- One half of a coupling that turns an encoder's spindle with a motor shaft. The same piece goes on both: 24,000 a year.
- Datum: the seat on the shaft, z = 0. The hubs face each other, their seats 19 apart.
- Shaft stub and spindle: 10.005 diameter. Where the stub meets the shaft's shoulder, the hub's seat, it has a fillet of 0.8 radius. No play in rotation is allowed.
- On the spindle the hub bears on a 10 × 19 bearing's inner ring, 12.9 across. The fixed shield round that ring lies 0.3 behind its face. From z = 0.0 to 1.2 it passes a fixed lip of 17 bore.
- Between the hubs floats a plastic slider, 1.6 thick, 38 across. Toward each hub it has two opposite dogs, 4 wide and 4 high, at radii 11 to 18.5. Sprung leaves in them press with 5 N.
- If the dogs miss their places at assembly, the fitter must notice.
- Room: 52 diameter. 3000 rpm, about 100 °C.

Every outline here runs straight along the axis, so the hub can be pressed from powder and sintered with its slots finished. Only the bore is sized afterwards: 9.985 on a 10.005 stub gives 0.02 of press fit, with no key or screw to work loose.

A collar, 13.6 across and 3 high, bears on the bearing's inner ring and clears the 17 mm lip by 1.7 all round. It overhangs the ring by 0.35, and turns 0.3 clear of the shield. It also holds the disc away from that lip. The bore's mouth is countersunk to 11.6, 0.8 deep, as a lead-in for the press and to clear the fillet at the stub's root.

The disc is 38 across and 5 thick, so total height is 8 and the two hubs end 3 apart. The slider has 0.7 of float on each side. Its dogs then reach 3.3 into the slots and never bottom.

Two arms would drive as well as a disc. But a full disc leaves the dogs nowhere to drop except its two 4 mm slots, so a missed engagement holds the encoder off its seat.

CAD program (build123d, mm):

```python
"""Coupling hub."""

from build123d import *

STUB_D, HUB_GRIP = 10, 0.015
HUB_T, HUB_COLLAR_D, HUB_COLLAR_H, HUB_MOUTH_D = 5, 13.6, 3, 11.6
COUPLING_R, HUB_SLOT, HUB_SLOT_ROOT = 19, 4, 9


def level(z):
    return Plane.XY.offset(z)


def facing_down(points, z):
    return [Location((x, y, z), (180, 0, 0)) for x, y in points]


def hub_outline():
    """A full disc: dogs that miss its two slots land on its face, and the encoder stands proud until the shaft is turned."""
    with BuildSketch() as outline:
        Circle(COUPLING_R)
        with PolarLocations(HUB_SLOT_ROOT + COUPLING_R / 2, 2):
            SlotOverall(COUPLING_R, HUB_SLOT, mode=Mode.SUBTRACT)
        fillet([v for v in outline.vertices() if abs(v.X) > COUPLING_R - 1], 0.3)
    return outline.sketch


with BuildPart() as hub:
    Cylinder(HUB_COLLAR_D / 2, HUB_COLLAR_H, align=(Align.CENTER, Align.CENTER, Align.MIN))
    extrude(level(HUB_COLLAR_H) * hub_outline(), amount=HUB_T)
    with Locations(facing_down([(0, 0)], 0)):
        CounterSinkHole((STUB_D - HUB_GRIP) / 2, HUB_MOUTH_D / 2, counter_sink_angle=90)

result = hub.part
```
